Ten steel flaps across a mower's front stop thrown stones, and all of them swing on one rod. Its ends pass through the deck's 3 mm side walls, 820 mm apart over their outer faces, and are held outside by a 2 mm washer and a lock nut. Four 3 mm lugs support it at 81 and 243 mm either side of the middle. Holes and flap curls will be made to suit the rod.

A flap caught on a root can pull with 300 N midway between supports. The rod must come out sideways to replace a flap. It sits in wet grass; 400 a year.

The longest free span, from side wall to outer lug, is about 166 mm. Taken as a simple beam, 300 N in its middle gives 12.4 N m. An 8 mm rod then sees 247 MPa, which would bend mild steel but not C45. At 6 mm the stress would pass 580 MPa.

The rod is plain bar, sawn to 848 mm and threaded M8 for 18 mm at each end. No head or shoulder is in the way, so it pulls out to either side once a nut is off. With washer and lock nut on, just under 3 mm of thread stands out.

Each thread starts 1 mm inside the wall, so the flaps swing on smooth bar throughout. The ends are chamfered to start the nuts. Zinc plating protects it where moving flaps would rub paint away.

The part in OpenSCAD (millimetres):

```openscad
// Flap rod.

$fn = 96;

DECK_HALF = 410;
FLAP_ROD_D = 8;
FLAP_ROD_L = 2 * DECK_HALF + 28;

// Revolves a profile of (diameter, z) about Z.
module turned(profile) {
    rotate_extrude()
        polygon([for (p = profile) [p[0] / 2, p[1]]]);
}

module flap_rod(d, length) {
    turned([
        [0, length / 2],
        [0.8 * d, length / 2],
        [d, length / 2 - 0.1 * d],
        [d, -length / 2 + 0.1 * d],
        [0.8 * d, -length / 2],
        [0, -length / 2]
    ]);
}

flap_rod(FLAP_ROD_D, FLAP_ROD_L);
```
